A delivery robot watches the floor just ahead through a window in its shell. The camera hangs from a deck above that window. Datum: midway between the deck's two screw holes, on its underside; x forward, in mm.

- Deck: 4 thick, two 3.4 holes at y = ±10. A screwdriver reaches them from above only.
- Camera: case 20 × 60 × 17, 45 g, with two M3 threads 20 apart across its back.
- The camera must look 40 degrees below level, with the middle of its back 59 below the deck, under the datum.
- The shell's inside is 20 ahead at the deck, and leans outward by 5 degrees on the way down.
- The view must not shake as the robot crosses lift sills.
- 600 are needed a year.

The camera's angle never changes, so it can be folded into the part instead of being set by hand. The bracket is a strip of 2 mm DC01, 34 mm wide, laser cut, bent twice and zinc plated. For a 45 g camera that is stiff.

A foot 17 mm long lies under the deck. The strip then drops to 45 mm below the deck and folds back by 40 degrees. The camera's holes are 17 mm down this last leg, which puts the middle of its back where it is asked for. The leg is 27 mm long, so it backs the whole 20 mm height of the case.

The upright part stands 11 mm ahead of the deck's holes, so 9 mm is left to the shell there. The foot has two 4.2 mm holes for clinched M3 nuts, because screws can only come from above and there is no room for a hand below.

CAD program (build123d, mm):

```python
"""Floor camera bracket."""

from build123d import *

SHEET_T, BEND_R = 2, 2
CAMERA_TILTS = (40, 25)
CAMERA_DROP = 45
CAMERA_PITCH = 20
CLEAR = {3: 3.4, 4: 4.5, 5: 5.5, 6: 6.6}
SMALL_CLINCH_HOLE = 4.2
OUTWARD = Rot(0, 90, 0)
CUT = Mode.SUBTRACT


def pair(pitch):
    return [Pos(0, pitch / 2), Pos(0, -pitch / 2)]


def bent_section(path, plane=Plane.XZ):
    """Edge view of bent sheet whose middle runs along the path."""
    with BuildSketch(plane) as section:
        with BuildLine():
            FilletPolyline(*path, radius=BEND_R + SHEET_T / 2)
        trace(line_width=SHEET_T)
    return section.sketch


CAMERA_KNEES = [Pos(10, 0, -CAMERA_DROP) * Rot(0, tilt, 0) for tilt in CAMERA_TILTS]
CAMERA_SEAT = Pos(SHEET_T / 2, 0, -17) * OUTWARD


def camera_bracket_path(knee):
    bend, tip = knee.position, (knee * Pos(0, 0, -27)).position
    return [(-6, -SHEET_T / 2), (bend.X, -SHEET_T / 2), (bend.X, bend.Z), (tip.X, tip.Z)]


knee = CAMERA_KNEES[0]

with BuildPart() as bracket:
    extrude(bent_section(camera_bracket_path(knee)), amount=CAMERA_PITCH / 2 + 7, both=True)
    with Locations(pair(CAMERA_PITCH)):
        Cylinder(SMALL_CLINCH_HOLE / 2, 10, mode=CUT)
    with Locations(knee * CAMERA_SEAT), Locations(pair(CAMERA_PITCH)):
        Cylinder(CLEAR[3] / 2, 10, mode=CUT)

result = bracket.part
```
